A level belt-driven axis needs a base 1,321 mm long, and other lengths in 50 mm steps, that M8 screws (rows 136 mm apart, pitch 200 mm) and two 8 mm dowels hold to a machine frame from below. In mm across from the middle, along from the idler end and up from the frame, it seats two parallel rails 20 wide at ±50, up 30.5, M5 every 60; level with them a belt tensioner (M5 at ±52, along 14.5 and 30.5) and an end stop (M5 at ±44 and ±53.5, along 63; 5 mm dowels at ±54.5, along 52, against lengthwise blows), both reaching down to 24; end plates (M4 at ±80.5/51.5 and ±78/10; M6 at ±58/9); and sliding M3 sensor nuts, up 37. It carries a payload of 65 kg in dry air, stays under carriage ears at 61.5 and weighs at most 15 kg; 400 a year.

Everything on this base stands in long straight lines, and it comes in many lengths. I extrude it in 6063-T6, so another stroke needs no new die. Left solid, the section would weigh about 4,800 mm² x 1,321 mm x 2.7 g/cm³ = 17 kg, over the limit; five hollows take out 6.4 kg and still leave 15.5 mm of thread for the M8 screws.

The faces that set accuracy are milled: two mounting lands, with the underside between them 1 mm higher, the rail seats and the ends. One rail lies against a 3 mm shoulder. The other has 0.5 mm of room, so it can be set parallel.

The floor at 22.5 mm passes 1.5 mm under tensioner and stop. One of the stop's dowels sits in a round hole, the other in a slot across the base, which forgives an error in their distance but still takes lengthwise blows. The walls end at 59.5 mm, 2 mm below the ears, and a T-slot in each side holds the sensor nuts.

CAD program (build123d, mm):

```python
"""Base."""

from collections import namedtuple
from build123d import *

Round = namedtuple("Round", "d length")
Groove = namedtuple("Groove", "width depth")
STROKE = 1050  # made to order in steps of 50; every length follows it
BASE_L = STROKE + 271
HOME_GAP = 30.5  # carriage to drive end plate
PITCH = {3: 0.5, 4: 0.7, 5: 0.8, 6: 1.0, 8: 1.25}
TAP_DRILL = {3: 2.5, 4: 3.3, 5: 4.2, 6: 5.0, 8: 6.8}
SLIP = 0.02  # off a shaft that slides into its bore
DOWEL_SLOT_RUN, DOWEL_SLOT_ROOM = 1, 1  # the second dowel of a pair stands in a slot, so much longer than wide and deeper than the pin
BASE_W, WALL_TOP, FLOOR_Z = 170, 59.5, 22.5
SIDE_X = BASE_W / 2
LAND_IN, LAND_OUT, UNDERSIDE_Z, FOOT_BEVEL, FLANK_Z = 43, 80, 1, 1.5, 12  # mounting lands, the relief between them, lower flanks
RECESS_LOW, RECESS_HIGH, RECESS_DEPTH = 18, 31, 0.5  # in each side
EAVES_Z, CREST_OUT, CREST_IN = 53, 82, 78.5  # the walls lean in to a narrow crest
WALL_IN, WALL_STEP_Z, GUTTER_Z, GUTTER_IN, SEAT_IN = 76, 57, 28.5, 64, 39
WEB, GUTTER_WEB, SIDE_WEB = 3.5, 4, 4.5  # round the five hollows
HOLLOW_MID_X, HOLLOW_FOOT_X, HOLLOW_OUT_X = 15, 51, 60
TIP_R, CORNER_R, HOLLOW_R = 0.5, 1, 2  # of the extrusions
SLOT_Z, SLOT_MOUTH, SLOT_ROOM, SLOT_LIP, SLOT_DEPTH, SLOT_R = 37, 3.4, 5.8, 2, 5.6, 1.2  # T-slot for ISO 4032 M3 nuts
SEAT_Z, SHOULDER_H, SEAT_PLAY = 30.5, 3, 0.5  # rail seats; the shoulder at +x is the datum
MOUNT_X, MOUNT_PITCH, MOUNT_END, MOUNT_DEPTH = 68, 200, 50, 15.5  # M8 from below
SEAT_TAP, END_TAP = 12, {4: 12, 6: 17}  # depths of thread
BASE_DOWEL = Round(8, 10)  # H7
UPPER_SCREW, LOWER_SCREW, FLAT_SCREW = (80.5, 51.5), (78, 10), (58, 9)  # x, z on both ends
RAIL_X = 50
RAIL_W = 20
RAIL_PITCH = 60
RAIL_END = 20
RAIL_Y, RAIL_L = 69, STROKE + 190
CARRIAGE_L = 152
CARRIAGE_Y = BASE_L - HOME_GAP - CARRIAGE_L / 2
BUMPER_L = 22
OVERRUN = HOME_GAP - BUMPER_L
IDLER_Y = 22.5
YOKE_SCREWS = 16
WING_T = 7
WING_SCREW_X = 52
BRACKET_L, BRACKET_TOE = 22, 10  # the screws stand in a toe, far from the edge that a blow would tip it on
BRACKET_SCREW_X, BRACKET_DOWEL_X, BRACKET_DOWEL = (44, 53.5), 54.5, Round(5, 16)
BRACKET_DOWEL_SLOT = Groove(BRACKET_DOWEL.d + SLIP, BRACKET_DOWEL.length - WING_T + DOWEL_SLOT_ROOM)  # across the base, so that both dowels take a blow
BRACKET_FACE = CARRIAGE_Y - CARRIAGE_L / 2 - STROKE - OVERRUN - BUMPER_L
POST_FACE = BRACKET_L / 2 - BRACKET_TOE
BRACKET_Y = BRACKET_FACE - POST_FACE
UP = (0, 0, 1)
DOWN = (0, 0, -1)
RIGHT = (1, 0, 0)
FRONT = (0, -1, 0)
BACK = (0, 1, 0)
ON = (Align.CENTER, Align.CENTER, Align.MIN)
BOTH = (-1, 1)


def four(wide, long, u=0, v=0):
    """The corners of a rectangle about (u, v)."""
    return [(u + i * wide / 2, v + j * long / 2) for i in BOTH for j in BOTH]


def pair(u, v):
    return [(-u, v), (u, v)]


RAIL_HOLES = range(RAIL_END, RAIL_L, RAIL_PITCH)
RAIL_SCREWS = [(s * RAIL_X, RAIL_Y + y) for s in BOTH for y in RAIL_HOLES]
YOKE_FEET = four(2 * WING_SCREW_X, YOKE_SCREWS, 0, IDLER_Y)
BRACKET_HOLES = [p for x in BRACKET_SCREW_X for p in pair(x, POST_FACE + BRACKET_TOE / 2)]
BRACKET_DOWEL_HOLES = pair(BRACKET_DOWEL_X, -BRACKET_TOE / 2)
BRACKET_FEET, BRACKET_DOWELS = ([(x, BRACKET_Y + y) for x, y in holes] for holes in (BRACKET_HOLES, BRACKET_DOWEL_HOLES))
MOUNT_SPANS = (BASE_L - 2 * MOUNT_END) // MOUNT_PITCH
MOUNT_Y = [BASE_L / 2 + (k - MOUNT_SPANS / 2) * MOUNT_PITCH for k in range(MOUNT_SPANS + 1)]
MOUNT_HOLES = [(s * MOUNT_X, y) for s in BOTH for y in MOUNT_Y]
BASE_DOWELS = [(MOUNT_X, MOUNT_Y[0] + MOUNT_PITCH / 2), (MOUNT_X, MOUNT_Y[-1] - MOUNT_PITCH / 2)]
END_SCREWS = pair(*UPPER_SCREW) + pair(*LOWER_SCREW)


def facing(point, way):
    """A place whose z points the given way."""
    return Plane(point, x_dir=BACK if way[0] else RIGHT, z_dir=way).location


def opposite(corners):
    """The same corners at -x, still anticlockwise."""
    return [(-u, *rest) for u, *rest in reversed(corners)]


def mirrored(half):
    """A whole outline from the corners of its +x half."""
    return half + opposite(half)


def outline(corners):
    """A face through corners (u, v) or (u, v, radius), given anticlockwise."""
    with BuildSketch() as sketch:
        Polygon(*[c[:2] for c in corners], align=None)
        for u, v, radius in (c for c in corners if len(c) == 3):
            fillet(sketch.vertices().sort_by_distance((u, v, 0))[0], radius)
    return sketch.sketch


def drill(points, way, d, depth):
    with Locations(*[facing(p, way) for p in points]):
        Cylinder(d / 2, depth, align=ON, mode=Mode.SUBTRACT)


def tap(points, way, size, depth):
    """Blind threads, drilled three pitches deeper."""
    drill(points, way, TAP_DRILL[size], depth + 3 * PITCH[size])
    drill(points, way, size, depth)


def hole_and_slot(points, way, d, depth, slot):
    """Seats for two dowels side by side along x: an H7 hole at +x, and a slot that takes up the error in their distance."""
    drill([max(points)], way, d, depth)
    with BuildSketch(facing(min(points), way)) as seat:
        SlotCenterToCenter(DOWEL_SLOT_RUN, slot.width)
    extrude(seat.sketch, slot.depth, dir=way, mode=Mode.SUBTRACT)


def base_outline(stock=0):
    """The extrusion in x and z; mounting lands and rail seats carry the stock."""
    lip, floor, recess = SIDE_X - SLOT_LIP, SIDE_X - SLOT_DEPTH, SIDE_X - RECESS_DEPTH
    shoulder, shoulder_z, seat_z = RAIL_X + RAIL_W / 2 - stock, SEAT_Z + SHOULDER_H, SEAT_Z + stock
    half_slot = [(SIDE_X, SLOT_MOUTH / 2, TIP_R), (lip, SLOT_MOUTH / 2, TIP_R), (lip, SLOT_ROOM / 2), (floor, SLOT_ROOM / 2, SLOT_R)]
    foot = [(LAND_IN - UNDERSIDE_Z, UNDERSIDE_Z), (LAND_IN + stock, -stock), (LAND_OUT - stock, -stock), (LAND_OUT + FOOT_BEVEL, FOOT_BEVEL), (SIDE_X, FLANK_Z)]
    side = [(SIDE_X, RECESS_LOW), (recess, RECESS_LOW + RECESS_DEPTH), (recess, RECESS_HIGH - RECESS_DEPTH), (SIDE_X, RECESS_HIGH)]
    slot = [(x, SLOT_Z - z, *r) for x, z, *r in half_slot] + [(x, SLOT_Z + z, *r) for x, z, *r in reversed(half_slot)]
    crest = [(SIDE_X, EAVES_Z), (CREST_OUT, WALL_TOP, TIP_R), (CREST_IN, WALL_TOP, TIP_R), (CREST_IN, WALL_STEP_Z)]
    gutter = [(WALL_IN, WALL_STEP_Z - CREST_IN + WALL_IN, CORNER_R), (WALL_IN, GUTTER_Z, HOLLOW_R), (GUTTER_IN, GUTTER_Z, CORNER_R)]
    seat = [(GUTTER_IN, shoulder_z, TIP_R), (shoulder, shoulder_z), (shoulder, seat_z), (SEAT_IN, seat_z), (SEAT_IN, FLOOR_Z, CORNER_R)]
    return outline(mirrored(foot + side + slot + crest + gutter + seat))


def base_hollows():
    """One in the middle, one under each rail and one under each wall."""
    low, high, inner, outer = UNDERSIDE_Z + WEB, FLOOR_Z - WEB, HOLLOW_MID_X + WEB, HOLLOW_OUT_X - WEB
    side, top = SIDE_X - SIDE_WEB, GUTTER_Z - GUTTER_WEB
    middle = mirrored([(HOLLOW_MID_X, low, HOLLOW_R), (HOLLOW_MID_X, high, HOLLOW_R)])
    under_rail = [(inner, low, HOLLOW_R), (HOLLOW_FOOT_X, low, HOLLOW_R), (HOLLOW_FOOT_X, FLANK_Z, HOLLOW_R),
                  (outer, MOUNT_DEPTH, CORNER_R), (outer, high, CORNER_R), (inner, high, HOLLOW_R)]
    under_wall = [(x, z, HOLLOW_R) for x, z in ((HOLLOW_OUT_X, MOUNT_DEPTH), (side, MOUNT_DEPTH), (side, top), (HOLLOW_OUT_X, top))]
    return [outline(corners) for corners in (middle, under_rail, under_wall, opposite(under_rail), opposite(under_wall))]


with BuildPart() as base:
    with BuildSketch(Plane.XZ):
        add(base_outline())
        for hollow in base_hollows():
            add(hollow, mode=Mode.SUBTRACT)
    extrude(amount=-BASE_L)
    with Locations((-RAIL_X - RAIL_W / 2 - SEAT_PLAY, 0, SEAT_Z)):  # room to set the second rail parallel
        Box(SEAT_PLAY, BASE_L, SHOULDER_H, align=Align.MIN, mode=Mode.SUBTRACT)
    drill([(x, y, SEAT_Z) for x, y in RAIL_SCREWS + YOKE_FEET + BRACKET_FEET], DOWN, 5, SEAT_TAP)  # M5 into the hollow
    hole_and_slot([(x, y, SEAT_Z) for x, y in BRACKET_DOWELS], DOWN, BRACKET_DOWEL.d, SEAT_TAP, BRACKET_DOWEL_SLOT)
    drill([(x, y, 0) for x, y in MOUNT_HOLES], UP, 8, MOUNT_DEPTH)
    drill([(x, y, 0) for x, y in BASE_DOWELS], UP, *BASE_DOWEL)
    for y, way in ((0, BACK), (BASE_L, FRONT)):
        tap([(x, y, z) for x, z in END_SCREWS], way, 4, END_TAP[4])
        tap([(x, y, z) for x, z in pair(*FLAT_SCREW)], way, 6, END_TAP[6])

result = base.part
```
